Where a chain conveyor turns round its end wheel, cable fixtures swing past an operator's hands, and this guard covers them round the outside. With the wheel's axis and middle plane as datum, the fixtures sweep a radius of 77 mm; the guard is carried only at its front, by a 3 mm cheek plate that lies from 37 to 40 mm before the middle plane and whose round edge has a radius of 81.5 mm from 56° below the horizontal to 56° above, and it should cover the conveyor back to the rear plate's outer face, 37 mm behind the middle plane. To tighten the chain, the wheel's axle can slide up to 6.6 mm outward from the datum axis in slots in the side plates, while the cheek stays where it is. The top must stay open from about 55° above the horizontal for loading, the only load is a knock from a hand, and 120 are made a year for indoor use.

The guard must follow a circle, stay off the fixtures and hang from one edge. A strip of 1.5 mm DC01, laser cut and rolled, does that without a tool of its own, with the axle's travel cut to 3 mm as below. It is welded to the cheek and painted with it.

The inner radius is 81.5 mm, the same as the cheek's edge, so the cheek locates the band for welding. It leaves 4.5 mm to the fixtures' 77 mm sweep while the chain is new. That isn't enough for all of the axle's travel: 6.6 mm out, the fixtures would strike the band by 2.1 mm. So the side plates' designer is asked to end their slots 3.6 mm sooner, 10.4 mm from the datum axis instead of 14 mm. The axle, 7.4 mm in radius there, then moves out 3 mm at most and 1.5 mm stays clear; a chain that needs more is renewed. It is due by then anyway: 3 mm of travel takes up 6 mm of stretch in 1219 mm of chain, which puts a fixture at the farthest tool, 305 mm from the drive wheel, 1.5 mm out of place, and the cable's cores lie only 2 mm apart. The band is 77 mm wide, from the cheek's front face to the rear plate's outer face.

It runs from 72° below the horizontal to 52° above. The upper end leaves the loading side open. The lower end reaches past the cheek, to cover fixtures as they come up from underneath. The curve stiffens the free rear edge against knocks, so the band needs no folded lip.

The part in build123d (millimetres):

```python
"""Wheel band. Drawn with the wheel's axis upright, along z, and the middle plane at z = 0: +z is the front, +y is up and +x points outward."""

from build123d import *

UP = (0, 0, 1)


def sketch(corners, plane=Plane.XY):
    """A closed outline through (u, v) or (u, v, radius) corners."""
    with BuildSketch() as outline:
        Polygon(*[c[:2] for c in corners], align=None)
        for u, v, radius in [c for c in corners if len(c) > 2 and c[2]]:
            fillet(outline.vertices().sort_by_distance((u, v, 0))[0], radius)
    return plane * outline.sketch


def sector(r0, r1, z0, z1, start, end, mode=Mode.ADD, x=0):
    """About an upright axis through x."""
    revolve(Pos(x, 0, 0) * sketch(rectangle(r0, r1, z0, z1), Plane.XZ.rotated((0, 0, start))), Axis((x, 0, 0), UP), end - start, mode=mode)


def rectangle(u0, u1, v0, v1, radius=0):
    return [(u0, v0, radius), (u1, v0, radius), (u1, v1, radius), (u0, v1, radius)]


PLATE_IN = 25
PLATE_T = 12
PLATE_OUT = PLATE_IN + PLATE_T
GUARD_T, BAND_T, GUARD_R, GUARD_ARC = 3, 1.5, 81.5, (-72, 52)  # GUARD_R clears the fixtures' 77 by 1.5 with the axle 3 out

with BuildPart() as guard:
    sector(GUARD_R, GUARD_R + BAND_T, -PLATE_OUT, PLATE_OUT + GUARD_T, *GUARD_ARC)

result = guard.part
```
